- Design the terminal that joins two neutral wires and the earth wire to the steel box of a 125 A outdoor meter socket.
- Datum: on the back wall's inner face, midway between two insulating blocks; x right, y up, mm.
- Wall: paint-free pad with M5 threads at (17.5, 4) and (17.5, 16).
- Blocks: inner faces at x = ±24.5.
- Neutrals: 3.7 to 10.6 bare, 13.5 insulated, stiff and already in place, so laid in from the front.
- Earth wire: 1.6 to 7.4, fed in endways from below.
- Each neutral is clamped by an M8 x 1 screw in a sliding nut: a 2.5 plate, 19 along the wire, with a collar reaching 4 below its top. One edge is straight, 7.5 from the screw's axis. The other curls under into a hook with a 2.5 gap, 8.9 to 11.65 from the axis.
- Tightening to 5.6 N m pushes about 5.5 kN.
- 100,000 a year.

Everything that guides a wire or nut runs lengthwise, so one extruded section in aluminium 6061-T6 serves. It is sawn 45 mm long for both nuts, drilled, tapped and tinned.

The channel is 11.2 wide, 0.6 more than the largest wire. Its floor lies 16.5 below the nut's top, so the collar leaves 12.5. The insulation ends outside the channel, where its top stands about (10.6 + 13.5) / 2 = 12.1 above that floor. 

Each nut's straight edge runs in a groove under a 4 mm lip, and its hook holds a bead opposite, so 5.5 kN can't spread the channel. I estimate 190 MPa in the 3 mm wall, against 240 yield; to be tested. The 6 mm floor alone carries 125 / (11.2 x 6) = 1.9 A/mm².

Beside it is a closed earth port, 9.2 x 8. An M8 screw leaves 0.6 each side, too little for a 1.6 wire to slip past. 

Two 9 mm bores through the port's roof let the M5 screws clamp its floor to the bare pad.

CAD program (OpenSCAD, mm):

```openscad
// Neutral lug.

$fn = 96;
eps = 0.01;

CLEAR_D = 5.5;
// 8 to 2/0 AWG; heights from the nut's top
CHANNEL_W = 11.2;
CHANNEL_R = 4;
CHANNEL_H = 16.5;
// for 5.5 kN, the wire screw's push at 5.6 N m
CHANNEL_WALL = 3;
CHANNEL_FLOOR = 6;
LIP_T = 4;
GROOVE_X = 7.8;
PLAY = 0.3;
NUT_T = 2.5;
HOOK_X = 10.4;
HOOK_R = 1.25;
GROOVE = NUT_T + 0.4;
BEAD_T = 2 * HOOK_R - 0.4;
BEAD_X = HOOK_X + HOOK_R - PLAY;
NEUTRAL_L = 45;
NEUTRAL_Z = 28.5;
NEUTRAL_HUMP = 12.5;
// earth port for 14 to 2 AWG
EARTH_X = 17.5;
EARTH_Y = -12;
EARTH_W = 13;
EARTH_H = 21;
EARTH_PORT = [9.2, 8];
EARTH_FLOOR = 4;
EARTH_SCREW_D = 8;  // the screw fills the port, so no wire slips beside it
// two screws hold the neutral to a paint-free pad
BONDS = [[EARTH_X, 4], [EARTH_X, 16]];
BOND_BORE = 9;
EDGE_R = 0.8;

// Quarter arc about c, counterclockwise from angle a.
function arc(c, r, a) =
    [for (i = [0:24]) c + r * [cos(a + 90 * i / 24), sin(a + 90 * i / 24)]];

// Rounded rectangle, centred on x, with its low side on y = 0.
module rounded(size, r) {
    translate([r - size[0] / 2, r])
        offset(r = r)
            square([size[0] - 2 * r, size[1] - 2 * r]);
}

// Section of a lay-in wire channel about the top of its nut: groove at -x, bead for the hook at +x.
module channel() {
    inside = CHANNEL_W / 2;
    outside = CHANNEL_W / 2 + CHANNEL_WALL;
    corner = CHANNEL_R + CHANNEL_WALL;
    bottom = -CHANNEL_H - CHANNEL_FLOOR;

    difference() {
        union() {
            hull() {
                translate([-outside, bottom + corner])
                    square([2 * outside, -GROOVE - bottom - corner]);
                for (x = [-1, 1])
                    translate([x * (outside - corner), bottom + corner])
                        circle(r = corner);
            }
            translate([(inside + BEAD_X) / 2, -GROOVE - BEAD_T])
                rounded([BEAD_X - inside, BEAD_T], 0.9);
        }
        translate([0, -CHANNEL_H])
            rounded([CHANNEL_W, 2 * CHANNEL_H], CHANNEL_R);
    }
}

module neutral_section() {
    wall = CHANNEL_W / 2;
    under = NEUTRAL_Z - GROOVE;
    floor_z = NEUTRAL_Z - CHANNEL_H;
    left = EARTH_X - EARTH_W / 2;
    right = EARTH_X + EARTH_W / 2;
    top = NEUTRAL_Z + LIP_T;

    difference() {
        union() {
            polygon(concat(
                [[wall, floor_z + CHANNEL_R], [wall, floor_z - 1], [left, floor_z - 1], [left, 0]],
                arc([right - EDGE_R, EDGE_R], EDGE_R, -90),
                arc([right - EDGE_R, EARTH_H - EDGE_R], EDGE_R, 0),
                [[NEUTRAL_HUMP, EARTH_H]],
                arc([NEUTRAL_HUMP - EDGE_R, top - EDGE_R], EDGE_R, 0),
                arc([wall + EDGE_R, top - EDGE_R], EDGE_R, 90),
                [[wall, NEUTRAL_Z], [GROOVE_X, NEUTRAL_Z], [GROOVE_X, under], [wall, under]]
            ));
            translate([0, NEUTRAL_Z])
                mirror([1, 0])
                    channel();
            // foot under the channel
            translate([-1.5, 0])
                square([3, floor_z - 1]);
        }
        translate([EARTH_X, EARTH_FLOOR])
            rounded(EARTH_PORT, 0.5);
    }
}

module neutral() {
    bore_z = EARTH_FLOOR + 1;

    difference() {
        rotate([90, 0, 0])
            linear_extrude(height = NEUTRAL_L, center = true)
                neutral_section();
        for (p = BONDS)
            translate([p[0], p[1], 0]) {
                translate([0, 0, -eps])
                    cylinder(d = CLEAR_D, h = EARTH_H + 2 * eps);
                translate([0, 0, bore_z])
                    cylinder(d = BOND_BORE, h = EARTH_H - bore_z + eps);
            }
        translate([EARTH_X, EARTH_Y, bore_z])
            cylinder(d = EARTH_SCREW_D, h = EARTH_H - bore_z + eps);
    }
}

neutral();
```
